- Fixed half of a sliding earth contact: a motor starter slides into its cabinet, and two sprung fingers on its side grip this part.
- Datum: the axis of one M8 bolt, on the front face of an upright 30 x 5 copper bar.
- The fingers meet on an upright plane 77.5 mm to the left. They are 30 mm high, are set for a thickness of 5 mm, open to about 7.6 mm at the mouth when free and press with 36 N each.
- They touch 23 mm ahead of the datum face with the starter home, and 58 mm ahead in its test position. Earth must hold in both.
- The starter's power contacts touch only over the last 13 mm of travel; earth must make well before.
- On the way it passes a 2 mm sheet wall, 65 to 67 mm left, through a notch 31 mm high that reaches 7 mm ahead of the datum face.
- 1,200 a year; indoors; fault current only.

Earth has to make first and break last, so the length of the leg matters most. It ends 75 mm ahead of the copper bar. The fingers overlap it by 52 mm at home and still by 17 mm in test, while the power contacts have only 13 mm.

The blade is an L of 30 x 5 mm copper, laser cut and bent once. The foot bolts to the bar, and the leg stands edge on to the incoming fingers. One bolt is enough, because the wall's notch leaves 0.5 mm above and below and stops the blade from turning.

The fingers drag with 2 x 36 x 0.3 = 22 N. At the bolt hole, the weakest section, that bends the foot with 22 x 77.5 / 87.5 = 19 MPa.

It is tumbled after cutting, since a burr would score the fingers each time the starter moves, and tinned all over because most of the leg is a contact face.

CAD program (OpenSCAD, mm):

```openscad
// Earth blade. From the earth riser's face (the upright copper bar) through the partition (the sheet wall), and forward beside the unit (the starter).
// x runs to the right, y to the back and z up; the brief's datum lies at x = 235, y = 295, z = 0.

$fn = 96;

PLATE_T = 2;  // doors, walls, shelves and mounting plates
CLEAR_8 = 9;  // clearance hole for M8, ISO 273
FRAME_X = 295;  // sheets and screw heads stay within the width
POST_W = 30;
INNER_X = FRAME_X - POST_W;
MULLION_X = 200;  // its web
BUS_PLATE_Y = 300;
BAY_LEFT = -INNER_X + PLATE_T;
BAY_RIGHT = MULLION_X - POST_W - PLATE_T;
BAY_X = (BAY_LEFT + BAY_RIGHT) / 2;
EARTH_W = 30;
EARTH_T = 5;
EARTH_X = 235;
BLADE_TIP = 220;
UNIT_W = 390;
EARTH_BLOCK_T = 8;
STAB_T = 2;
BLADE_X = UNIT_W / 2 + EARTH_BLOCK_T + STAB_T;  // the earth fingers are of the same strip

// Points of an arc about c, from angle a0 to a1.
function arc(c, r, a0, a1, n = $fn / 4) =
    [for (i = [0 : n]) let (a = a0 + (a1 - a0) * i / n) c + r * [cos(a), sin(a)]];

// Holes along y, which reach so far to each side of their points.
module holes(d, points, reach = 4) {
    for (p = points)
        translate(p) rotate([90, 0, 0]) cylinder(d = d, h = 2 * reach, center = true);
}

// The section of a strip t thick, folded at the corner of its middle line with inside radius r.
// One leg runs along x to x_end, the other down along y to y_end.
module folded(corner, x_end, y_end, t, r) {
    c = corner + (r + t / 2) * [1, -1];
    polygon(concat(
        [[x_end, corner.y + t / 2]],
        arc(c, r + t, 90, 180),
        [[corner.x - t / 2, y_end], [corner.x + t / 2, y_end]],
        arc(c, r, 180, 90),
        [[x_end, corner.y - t / 2]]
    ));
}

x = BAY_X + BLADE_X;
y = BUS_PLATE_Y - 1.5 * EARTH_T;

difference() {
    linear_extrude(height = EARTH_W, center = true)
        folded([x, y], EARTH_X + EARTH_W / 2, BLADE_TIP, EARTH_T, EARTH_T);
    holes(CLEAR_8, [[EARTH_X, y, 0]]);
}
```
